- Job: close the top and the left side of a small control module inside a nitrogen dry cabinet, and let chamber gas in. A fan in the module's floor, 40 mm behind the middle, draws the gas across the circuit board, where humidity is sensed.
- Datum: middle of the module's underside; x right, y back, z up, in mm.
- The case below is 43 wide and 140 long. Its front, back and right walls end at z 36.8. Its left wall ends at z 20, with the outer face at x -21.5 and M3 threads at y ±48, z 13. That wall's lower bend ends at z 2.
- The board lies between y -53 and 15.
- Room: the cabinet's roof is at z 39.2, its right wall at x 23, its front wall at y -71.2.
- It must come off with the module hanging in place, reached from the chamber on the left.
- Static: it must conduct to the case.
- Dry nitrogen, 0 to 40 °C. 400 cabinets a year, one each.

With the roof 39.2 mm up and the case's walls ending at 36.8, a lid has 2.4 mm to live in and cannot be lifted off. So the cover is an L with a single bend: undo two screws on the left and it slides out sideways.

It is 1 mm stainless 304, laser cut and folded to a 1 mm inside radius. The metal passes charge to the case through its screws.

The top lies from z 37 to 38, which leaves 0.2 mm above the walls and 1.2 mm under the roof. It reaches x 21.5, level with the case's right face. The side starts at z 3, above the case's bend, so it lies flat on the wall. Its screw holes are 3.4 mm.

Seven slots, 3 x 10 mm, let the gas in. They start at z 21, just above the low wall, and are centred from y -54 to -18. That is the end away from the fan, so the gas has to cross the board.

CAD program (build123d, mm):

```python
"""Module cover."""

from build123d import *

M3_CLEAR = 3.4
CASE_W = 43
CASE_L = 140
CASE_T = 1
COVER_H = 38
COVER_SCREWS, INTAKES = [(-48, 13), (48, 13)], [(-54 + 6 * k, 26) for k in range(7)]
INTAKE_L, SLOT_W = 10, 3
UP = (Align.CENTER, Align.CENTER, Align.MIN)


def outline(xs, ys, radius=0, holes=()):
    """A rectangle between two x and two y, with holes (x, y, d)."""
    with BuildSketch() as shape:
        with Locations((sum(xs) / 2, sum(ys) / 2)):
            Rectangle(xs[1] - xs[0], ys[1] - ys[0])
        if radius:
            fillet(shape.vertices(), radius)
        for x, y, d in holes:
            with Locations((x, y)):
                Circle(d / 2, mode=Mode.SUBTRACT)
    return shape.sketch


def about(size, middle=0):
    return middle - size / 2, middle + size / 2


def make_fold(length, height, t, ear=0):
    """A bend of inside radius t along x, and the flange that rises from it, longer by an ear at each end."""
    with BuildPart() as fold:
        with BuildSketch(Plane.YZ):
            with Locations((0, 2 * t)):
                Circle(2 * t)
                Circle(t, mode=Mode.SUBTRACT)
            Rectangle(2 * t, 2 * t, align=Align.MIN, mode=Mode.INTERSECT)
        extrude(amount=length / 2, both=True)
        with Locations((0, 1.5 * t, 2 * t)):
            Box(length + 2 * ear, t, height - 2 * t, align=UP)
    return fold.part


COVER_LOW = 3


def cover_side():
    with BuildSketch() as side:
        add(outline(about(CASE_L), (COVER_LOW, COVER_H - 2 * CASE_T), holes=[(*p, M3_CLEAR) for p in COVER_SCREWS]))
        with Locations(*INTAKES):
            SlotOverall(INTAKE_L, SLOT_W, rotation=90, mode=Mode.SUBTRACT)
    return side.sketch


left = -CASE_W / 2 - CASE_T
with BuildPart() as cover:
    extrude(Plane.YZ.offset(left) * cover_side(), CASE_T)
    with Locations(Plane((left, 0, COVER_H - 2 * CASE_T), (0, 1, 0), (1, 0, 0))):
        add(make_fold(CASE_L, CASE_W + CASE_T, CASE_T))

result = cover.part
```
